Needed: the upper body of the right-hand outer wing of a hand-launched drone, 3,000 a year. In mm, x runs outboard from the drone's centre line, y aft from its nose, z up.

- Surface and root face given: chord y = 308 to 657 at the root, x = 373; tip at x = 1,000; 1° of dihedral.
- A cover closes it from below, on a plane through z = 54 at the root that rises with the dihedral.
- Sleeves along x at z = 54: 11 in diameter at y = 405 to x = 460; 13 at y = 480 to x = 550.
- A 6 square spar runs from (382, 497) to (830, 603), and a 3 thick rib stands at x = 385.
- The elevon's hinge runs from (380, 586.5) to (803, 720), with ±20° of throw. Its three hinge points have 3 mm shanks that end 20 from the axis, at 40, 220 and 400 along it.
- A 23 x 12 x 27 servo has its arm 144.5 along the hinge, its output 60 ahead of it.
- Lift 35 N at (620, 540). Keep it light; it meets stubble.

The panel is moulded in bead foam, which takes knocks and forms the twisted surface and the pockets in one shot. To save mass it is hollowed from the cover's side to a 3.5 mm skin on eleven 3.2 mm webs, 39 mm apart. Hollowing stops 4 mm inside the cover's rear edge, at about two thirds of the chord, where the section gets thin.

Sleeves, spar and rib get beds with 0.1 mm of glue round them, so the 35 N passes into them where they cross the webs and the solid foam; between these, sleeves and spar run free through the hollows. The foam stays solid round the servo's pocket, the rib and the sleeves' ends.

The elevon's recess is a drafted notch, 0.7 mm clear of the hinge axis; the throw is left to the elevon's own nose. The hinge points' holes are drilled after moulding, since they run square to the mould's opening. Each is countersunk to 7 mm, which lets the knuckle sit in the gap.

The model, in CadQuery:

```python
"""Starboard panel. It is drawn as the port panel, at positive x, and mirrored at the end: the finished solid lies at negative x, with its tip at x = -1000."""

import math
import cadquery as cq

CHORD_Z, JOINT_X, DIHEDRAL = 50, 373, 1
LEADING = [(0, -7), (20, -6), (40, -1), (60, 11), (80, 36), (100, 72), (120, 109), (150, 149), (185, 186), (235, 226), (286, 260), (373, 308),
           (500, 369), (700, 462), (830, 521), (889, 555), (927, 593), (959, 648), (984, 724), (996, 790), (1000, 834)]
TRAILING = [(0, 696), (20, 693), (35, 683), (48, 666), (60, 649), (75, 634), (97, 620), (125, 614), (158, 614), (197, 619), (280, 635), (373, 657),
            (500, 693), (700, 751), (802, 780), (850, 795), (895, 811), (937, 828), (975, 849), (992, 858), (1000, 853)]
THICKNESS = [(0, 48), (105, 47), (195, 44), (373, 39), (800, 26), (900, 18), (960, 11), (990, 7), (1000, 4)]
TAIL_LIFT = [(0, 7), (373, 7), (800, 9), (900, 8), (960, 6), (990, 3), (1000, 1)]
CAMBER, REFLEX_FROM, THINNING, THINNING_FROM = 1.7, 0.6, 0.6, 0.35
TIP_CURL = [(0, 0), (820, 0), (860, 1), (895, 4), (930, 10), (958, 19), (980, 30), (1000, 42)]
DROOP, DROOP_LENGTH, TRAILING_EDGE = 26, 330, 3
POD = [(0, 7, 38, 66, 0, 8), (60, 10, 50, 82, 0, 8), (130, 15, 57, 94, 0, 8), (165, 18, 60, 99, 7, 10), (240, 25, 63, 107, 10, 12),
       (330, 32, 63, 110, 10, 14), (400, 39, 61, 109, 11, 16), (460, 46, 58, 102, 12, 19), (530, 55, 50, 86, 14, 23), (600, 60, 42, 66, 16, 27),
       (635, 60, 38, 60, 16, 28), (665, 60, 33, 54, 10, 23), (682, 58, 27, 48, 5, 16), (693, 55, 21, 41, 3, 12)]
BELLY = [(0, 11), (60, 15), (130, 21), (240, 30), (400, 35.5), (500, 34), (600, 21), (696, 2)]  # y, depth under the wing
BELLY_SHOULDER, BELLY_FOOT = 65, 125
PANEL_STATIONS = [360, 430, 500, 570, 640, 710, 775, 828, 870, 903, 929, 949, 964, 976, 985, 992, 997, 1000]
DRAFT, GLUE, SEAM = 2, 0.1, 0.4
SKIN, LAND, WALL, WEB = 3.5, 4, 4, 3.2
WEB_PITCH = 39
PANEL_WEBS = range(425, 830, WEB_PITCH)
SPLIT_Z = 54
WING_COVER = [(363, 318, 12), (862, 558, 20), (862, 707, 20), (363, 553, 12)]
FRONT_Y, FRONT_D, FRONT_REACH = 405, 10, 460  # front joiner: place, diameter, half-length
REAR_Y, REAR_D, REAR_REACH = 480, 12, 550
SLEEVE_WALL = 0.5
END_PLAY = 0.15
SPAR = 6
SPAR_ROOT = (382, 497)
SPAR_TIP = (830, 603)
PLY = 3
PLY_PLAY = 0.2
RIB_FRONT = 393
RIB_BACK = 506
RIB_HEIGHT = 19
PANEL_RIB_X = 385
JOG, JOG_Y, FIN_Y, FIN_T = 6, 345, 446, 10
ELEVON_HINGE = ((380, 586.5), (803, 720))
HINGE_GAP = 0.7
ELEVON_POINTS = (40, 220, 400)
POINT_D, POINT_L, POINT_SINK = 3, 20, 7
HORN_U = 149
SERVO_V = -60
SERVO_W = -4
SERVO_T = 12
SERVO_H = 27
ROD_BEND = 2.7
ROD_CROSS = 3.6
TUBES = [(FRONT_Y, FRONT_D), (REAR_Y, REAR_D)]
tan = lambda degrees: math.tan(math.radians(degrees))


def smooth(rows, at, column=1):
    """A smooth curve through a table's rows, which never overshoots them."""
    at = min(max(at, rows[0][0]), rows[-1][0])
    k = min(sum(r[0] <= at for r in rows), len(rows) - 1) - 1
    rate = lambda i: (rows[i + 1][column] - rows[i][column]) / (rows[i + 1][0] - rows[i][0])

    def slope(i):
        p, q = rate(max(i - 1, 0)), rate(min(i, len(rows) - 2))
        return 2 * p * q / (p + q) if p * q > 0 else 0

    h = rows[k + 1][0] - rows[k][0]
    t = (at - rows[k][0]) / h
    return (1 + 2 * t) * (1 - t) ** 2 * rows[k][column] + t * (1 - t) ** 2 * h * slope(k) + t * t * (3 - 2 * t) * rows[k + 1][column] + t * t * (t - 1) * h * slope(k + 1)


def oblong(x0, x1, y0, y1, radius=0):
    return [(x0, y0, radius), (x1, y0, radius), (x1, y1, radius), (x0, y1, radius)]


def outline(corners, grow=0, z=0):
    """A closed wire of lines and arcs through corners (x, y, radius), moved outward by grow."""
    points = [cq.Vector(x, y, z) for x, y, _ in corners]
    way = math.copysign(1, sum(a.cross(b).z for a, b in zip(points, points[1:] + points[:1])))
    bends = []
    for k, (here, (_, _, radius)) in enumerate(zip(points, corners)):
        a, b = (here - points[k - 1]).normalized(), (points[(k + 1) % len(points)] - here).normalized()
        here = here + cq.Vector(a.y + b.y, -a.x - b.x, 0) * (way * grow / (1 + a.dot(b)))
        if radius:
            radius += grow * way * math.copysign(1, a.cross(b).z)
            half = math.acos(a.dot(b)) / 2
            bends.append((here - a * (radius * math.tan(half)), here + (b - a).normalized() * (radius * (1 / math.cos(half) - 1)), here + b * (radius * math.tan(half))))
        else:
            bends.append((here,))
    edges = []
    for bend, after in zip(bends, bends[1:] + bends[:1]):
        edges += [cq.Edge.makeThreePointArc(*bend)] if len(bend) > 1 else []
        edges.append(cq.Edge.makeLine(bend[-1], after[0]))
    return cq.Wire.assembleEdges(edges)


def drafted(corners, start, end, draft=DRAFT, grow=0, true_at=None, on=cq.Plane.XY()):
    """A prism from height start to end that widens on its way by the draft. The outline is true at start, or at true_at."""
    shift = lambda z: grow + tan(draft) * (z - (start if true_at is None else true_at)) * math.copysign(1, end - start)
    return cq.Solid.makeLoft([outline(corners, shift(z), z).moved(on.location) for z in (start, end)], True)


def ramp(x, start, end, first, last):
    """1 on the centre line, falling to 0 between start and end, with a blend at each."""
    soft = lambda v, r: r * math.log1p(math.exp(min(v / r, 200)))
    one = lambda v: (soft(v - start, first) - soft(v - end, last)) / (end - start) if v < end + 20 * last else 1
    return 1 - one(x) - one(-x)


def chord_z(x):
    return CHORD_Z + max(abs(x) - JOINT_X, 0) * tan(DIHEDRAL) + smooth(TIP_CURL, abs(x))


def droop(y):
    return DROOP * max(1 - y / DROOP_LENGTH, 0) ** 2


def closing(d, length):
    """A quarter ellipse that rises from 0 at an edge to 1 at that length from it."""
    return math.sqrt(max(1 - max(1 - d / length, 0) ** 2, 0))


def chord_share(x, y):
    front, back = smooth(LEADING, abs(x)), smooth(TRAILING, abs(x))
    return min(max((y - front) / (back - front), 0), 1)


def mean_z(x, y):
    """Height of the section's mean line."""
    t = chord_share(x, y)
    return chord_z(x) - droop(y) + CAMBER * smooth(THICKNESS, abs(x)) * t * (1 - t) * (REFLEX_FROM - t) + smooth(TAIL_LIFT, abs(x)) * t


def skin_z(x, y, side):
    """Height of the top (side 1) or the underside (-1): a reflexed four-digit section with the pod blended in."""
    front, back, thick = (smooth(rows, abs(x)) for rows in (LEADING, TRAILING, THICKNESS))
    t = chord_share(x, y)
    half = 5 * thick * (0.2969 * t ** 0.5 - 0.126 * t - 0.3516 * t ** 2 + 0.2843 * t ** 3 - 0.1036 * t ** 4) * (1 - THINNING * (max(t - THINNING_FROM, 0) / (1 - THINNING_FROM)) ** 2)
    z = mean_z(x, y) + side * (half + TRAILING_EDGE / 2 * t ** 0.5 * (1 - thick / THICKNESS[0][1] * (1 - t)))
    ends = closing(y - front, 45) * closing(back - y, 22)
    if side < 0:
        return z - ends * smooth(BELLY, y) * ramp(x, BELLY_SHOULDER, BELLY_FOOT, 10, 10)
    rise, shoulder, foot = (smooth(POD, y, k) for k in range(1, 4))
    return z + ends * rise * ramp(x, shoulder, foot, 3.5, 7)


def aerofoil(x, count):
    front, back = smooth(LEADING, abs(x)), smooth(TRAILING, abs(x))
    ys = [front + (back - front) * (1 - math.cos(2.6 * k / count)) / (1 - math.cos(2.6)) for k in range(count + 1)]
    points = [cq.Vector(x, y, skin_z(x, y, 1)) for y in ys[::-1]] + [cq.Vector(x, y, skin_z(x, y, -1)) for y in ys[1:]]
    return cq.Wire.assembleEdges([cq.Edge.makeSpline(points, parameters=list(range(len(points)))), cq.Edge.makeLine(points[-1], points[0])])


def panel_skin():
    return cq.Solid.makeLoft([aerofoil(x, 14) for x in PANEL_STATIONS])


def inner_skin(stations, reach):
    """The room inside the skin, from just behind the leading edge to that share of the chord where the section gets thin."""
    wires = []
    for x in stations:
        front, back = smooth(LEADING, x), smooth(TRAILING, x)
        ys = [front + 12 + (reach * (back - front) - 12) * (k / 11) ** 1.5 for k in range(12)]
        top, bottom = ([cq.Vector(x, y, skin_z(x, y, side) - side * SKIN) for y in ys] for side in (1, -1))
        wires.append(cq.Wire.assembleEdges([*(cq.Edge.makeSpline(points, parameters=list(range(12))) for points in (top, bottom)),
                                            cq.Edge.makeLine(top[0], bottom[0]), cq.Edge.makeLine(top[-1], bottom[-1])]))
    return cq.Solid.makeLoft(wires)


SPANWISE, PANEL_UP = cq.Vector(1, 0, tan(DIHEDRAL)).normalized(), cq.Vector(-tan(DIHEDRAL), 0, 1).normalized()
COVER_PLANE = cq.Plane(cq.Vector(0, 0, SPLIT_Z - JOINT_X * tan(DIHEDRAL)), SPANWISE, PANEL_UP)


def hinge_frame(ends, up):
    """The frame of a hinge line, its length, and the slope of a streamwise cut in it."""
    a, b = (cq.Vector(x, y, mean_z(x, y)) for x, y in ends)
    return cq.Plane(a, b - a, up - up.projectToLine(b - a)), (b - a).Length, (b.y - a.y) / (b.x - a.x)


ELEVON, ELEVON_L, ELEVON_SWEEP = hinge_frame(ELEVON_HINGE, PANEL_UP)
SPAR_WAY = cq.Vector(*SPAR_TIP) - cq.Vector(*SPAR_ROOT)
SPAR_PLANE = cq.Plane(COVER_PLANE.toWorldCoords(SPAR_ROOT), SPANWISE * SPAR_WAY.x + cq.Vector(0, SPAR_WAY.y, 0), PANEL_UP)
ROD_OFFSET = 2 * ROD_BEND + ROD_CROSS
ARM_U, ARM_Z = HORN_U - ROD_OFFSET / 2, 4  # the arm's middle plane: along the hinge, and over the servo's case
SERVO_FOOT = ARM_U - ARM_Z - SERVO_H
SERVO_ROOM = oblong(SERVO_FOOT - 3, HORN_U + 3, SERVO_V - 13, SERVO_V + 23)


def hinge_holes(frame, places, way):
    """Drilled and countersunk holes for hinge points: where each starts, and its direction."""
    return [(frame.toWorldCoords((u, way * HINGE_GAP, 0)), frame.yDir * way) for u in places]


def drilled(holes):
    drill = (
        cq.Workplane("XZ")
        .polyline([(0, -1), (POINT_SINK / 2 + 1, -1), (POINT_D / 2, (POINT_SINK - POINT_D) / 2), (POINT_D / 2, POINT_L), (0, POINT_L + POINT_D / 2 * tan(31))])
        .close()
        .revolve(360, (0, 0, 0), (0, 1, 0))
        .val()
    )
    return [drill.moved(cq.Plane(at, None, way).location) for at, way in holes]


def panel_cells():
    """The hollows above the glue plane: all inside the rim's land and the skin, but for the webs and the walls round outlines that stay solid."""
    draft = 1 + DIHEDRAL
    block = lambda corners, margin: drafted(corners, -2, 56, draft, margin, 0, COVER_PLANE)
    flat = lambda corners: [(*COVER_PLANE.toLocalCoords(ELEVON.toWorldCoords((x, y, 0))).toTuple()[:2], 0) for x, y, _ in corners]
    solid_at = [oblong(340, JOINT_X + FIN_T / 2 + 1, 280, 600), oblong(340, PANEL_RIB_X + PLY, RIB_FRONT, RIB_BACK), flat(SERVO_ROOM),
                *(oblong(reach - 16, reach + 1, y - d / 2, y + d / 2) for (y, d), reach in zip(TUBES, (FRONT_REACH, REAR_REACH)))]
    hollow = cq.Workplane(obj=drafted(WING_COVER, -1, 55, -draft, -LAND, on=COVER_PLANE))
    for corners in solid_at:
        hollow = hollow.cut(block(corners, WALL))
    for x in PANEL_WEBS:
        hollow = hollow.cut(block(oblong(x, x + WEB, 60, 760), 0))
    hollow = hollow.intersect(inner_skin([x for x in PANEL_STATIONS if x <= 870], 0.75))
    return cq.Compound.makeCompound([cell for cell in hollow.solids().vals() if cell.Volume() > 1000])


def joint_cut():
    """What lies beyond the panel joint: the jog at the front, and the fin's slot behind."""
    x, y, far = JOINT_X + SEAM / 2, JOG_Y - SEAM / 2, JOINT_X - 30
    slot, front = JOINT_X + FIN_T / 2 + SEAM, FIN_Y - 3.5
    return drafted([(x - JOG, 280, 0), (x - JOG, y, 0), (x, y, 0), (x, front, 0), (slot, front, 0), (slot, 690, 0), (far, 690, 0), (far, 280, 0)], 100, 20, DIHEDRAL,
                   true_at=CHORD_Z)


def rib_slot(x):
    return drafted(oblong(x, x + PLY, RIB_FRONT, RIB_BACK), SPLIT_Z + RIB_HEIGHT / 2 + GLUE, SPLIT_Z - 2, 1, GLUE)


def bed_d(d):
    return d + 2 * (SLEEVE_WALL + GLUE)


def panel_beds():
    return [cq.Solid.makeCylinder(bed_d(d) / 2, reach + END_PLAY - 355, cq.Vector(355, y, SPLIT_Z), cq.Vector(1, 0, 0))
            for (y, d), reach in zip(TUBES, (FRONT_REACH, REAR_REACH))]


def spar_bed():
    return drafted(oblong(-12, SPAR_WAY.Length, -SPAR / 2, SPAR / 2), SPAR / 2 + GLUE, -2, 2.5, GLUE, on=SPAR_PLANE)


def make_port_panel():
    elevon_room = drafted([(-45, -HINGE_GAP, 0), (ELEVON_L, -HINGE_GAP, 0), (ELEVON_L + 110 * ELEVON_SWEEP, 110, 0), (-45, 110, 0)], -22, 22, 2.5, true_at=0, on=ELEVON)
    downward = [joint_cut(), drafted(WING_COVER, 0, -30, 2.5, PLY_PLAY, on=COVER_PLANE), panel_cells(), *panel_beds(), spar_bed(), rib_slot(PANEL_RIB_X),
                drafted(SERVO_ROOM, SERVO_W + SERVO_T / 2, -3, 2.5, on=ELEVON)]
    piece = cq.Workplane(obj=panel_skin())
    for pocket in [elevon_room, *downward, *drilled(hinge_holes(ELEVON, ELEVON_POINTS, -1))]:
        piece = piece.cut(pocket)
    return piece


port = make_port_panel()

result = port.mirror("YZ")
```
